A pair of preloaded angular contact bearings holds an actuator's drive screw. This ring presses on the outer rings and takes the thrust whenever the actuator pushes.

Distances run rearward from the bearings' rear face.

- Bearings: outer ring 22 mm outside and 13 mm inside; the inner ring turns with the screw.
- Housing: aluminium, with an M26 × 1 internal thread from 1 to 7 mm. With the narrowest pair, the bearings' face lies 0.5 mm further in.
- Within it turns a hexagon nut, 13 mm across flats and 4 mm high.
- The ring must not stand out of the housing.
- Load: 290 N, reversing, and up to 0.9 kN when the actuator hits its end stop, on top of the bearings' preload.
- It is tightened from behind, with the nut already in place.

The ring has to be stiff and square, and expand with its housing, so I turn it from 6061-T6 like any small threaded ring. Bare aluminium threads gall on each other; anodising this one prevents that.

It is 6.5 mm long, which stays 0.5 under the housing's end and leaves nearly 5 mm of thread engaged. On a 26 mm thread that is ample for 0.9 kN.

The bore is 18.5. The hexagon nut is 15 across its corners, so it turns with 1.7 mm to spare all round, and the ring's face touches only the outer bearing ring. The thread's ends have 0.75 mm chamfers, so the ring starts easily and passes the thread's run-out.

There is no room for a hexagon, so four slots, 4 wide and 1.5 deep, take a face spanner that reaches round the nut. Thread compound keeps the ring from working loose as the load reverses.

The model, in build123d:

```python
"""Clamp ring."""

from build123d import *

RELIEF_DEPTH = 0.75
HOLDER_LIP_D = 18.5
CLAMP_M, CLAMP_L = 26, 6.5  # M26 x 1
CLAMP_SLOT_W, CLAMP_SLOT_DEPTH = 4, 1.5
DOWN = (Align.CENTER, Align.CENTER, Align.MAX)


def ring(bore, outside, start, length):
    """A plain ring about z."""
    with BuildPart() as part:
        with BuildSketch(Plane.XY.offset(start)):
            Circle(outside / 2)
            Circle(bore / 2, mode=Mode.SUBTRACT)
        extrude(amount=length)
    return part.part


def rim(part, d, z):
    """The round edges of diameter d at height z."""
    return [e for e in part.edges().filter_by(GeomType.CIRCLE) if abs(e.radius - d / 2) < 1e-4 and abs(e.arc_center.Z - z) < 1e-4]


with BuildPart() as clamp:
    add(ring(HOLDER_LIP_D, CLAMP_M, 0, CLAMP_L))
    chamfer(rim(clamp, CLAMP_M, 0) + rim(clamp, CLAMP_M, CLAMP_L), RELIEF_DEPTH)
    with Locations((0, 0, CLAMP_L)):  # slots for a face spanner
        Box(2 * CLAMP_M, CLAMP_SLOT_W, CLAMP_SLOT_DEPTH, align=DOWN, mode=Mode.SUBTRACT)
        Box(CLAMP_SLOT_W, 2 * CLAMP_M, CLAMP_SLOT_DEPTH, align=DOWN, mode=Mode.SUBTRACT)

result = clamp.part
```
